Clamps the outer ring of a motor's front ball bearing in its hub, from the inside of the motor.

- Datum: the bearing's rear face, positive to the rear.
- Bearing: 90 mm outside; only its outer ring, outside 80 mm, may be touched. Its inner ring turns.
- Hub: 90 H7 bore and 116 mm outside. Its end face lies at +1.7.
- Three M5 screws come through the hub from the front, on a 103 mm circle. Nobody can reach the rear side once the motor is closed.
- Shaft: 49 mm, turning at 3000 rpm.
- The live winding begins at +12.2 and needs 3 mm of air.
- Load: 1,000 N along the shaft toward the rear, when a coupling is pushed on.
- Warm, greasy and dry inside the motor.
- 2,000 a year.

Since the screws arrive from the front and nobody can hold a nut behind in the closed motor, the threads belong in this ring. That asks for steel. It is turned from hollow bar in a free-cutting grade, tapped and blackened.

A nose, 80 to 89.92 across and 2 long, enters the hub's bore and presses on the outer ring alone. The hub ends at 1.7, so 0.3 stays open behind the nose. Without this gap the ring could close on the hub and leave the bearing loose.

The flange matches the hub's 116 and is 7 thick, which gives M5 seven millimetres of thread. Each screw carries 1000 / 3 = 333 N. In all the ring reaches +9, with 3.2 to the winding.

The 51 bore leaves 1 mm round the shaft, and the step behind the nose keeps 2 mm from the turning inner ring.

The part in build123d (millimetres):

```python
"""Bearing retainer."""

from math import cos, radians, sin
from build123d import *

LEAD_IN = 0.5
SPIGOT_PLAY = 0.08
HUB_D = 116
FRONT_BEARING = (40, 90, 23)
FRONT_RELIEF_D = 80
RETAINER_NOSE = 2
RETAINER_T = 7
RETAINER_BORE = 51
RETAINER_NOSE_D = FRONT_BEARING[1] - SPIGOT_PLAY
RETAINER_PCD = 103


def polar(radius, angle):
    return radius * cos(radians(angle)), radius * sin(radians(angle))


def circle_of(pcd, count, start=0):
    return [polar(pcd / 2, start + 360 * k / count) for k in range(count)]


def outline(corners, plane=Plane.XY):
    """A closed sketch through corners (x, y) or (x, y, corner radius)."""
    if sum(a[0] * b[1] - a[1] * b[0] for a, b in zip(corners, [*corners[1:], corners[0]])) < 0:
        corners = corners[::-1]
    with BuildSketch(plane) as sketch:
        Polygon(*[c[:2] for c in corners], align=None)
        for radius in sorted({c[2] for c in corners if len(c) > 2}):
            spots = [Vector(c[:2]) for c in corners if len(c) > 2 and c[2] == radius]
            fillet([v for v in sketch.vertices() if any((Vector(v) - s).length < 1e-4 for s in spots)], radius)
    return sketch.sketch


def half_section(corners):
    """Half of a round piece's section: corners (radius, z)."""
    return outline(corners, Plane.XZ)


nose, back = RETAINER_NOSE_D / 2, RETAINER_NOSE + RETAINER_T
with BuildPart() as retainer:
    revolve(half_section([(FRONT_RELIEF_D / 2, 0), (nose - LEAD_IN, 0), (nose, LEAD_IN), (nose, RETAINER_NOSE), (HUB_D / 2, RETAINER_NOSE), (HUB_D / 2, back - 1), (HUB_D / 2 - 1, back),
                     (RETAINER_BORE / 2, back), (RETAINER_BORE / 2, RETAINER_NOSE), (FRONT_RELIEF_D / 2, RETAINER_NOSE)]), Axis.Z)
    with Locations(circle_of(RETAINER_PCD, 3)):
        Hole(5 / 2)

result = retainer.part
```
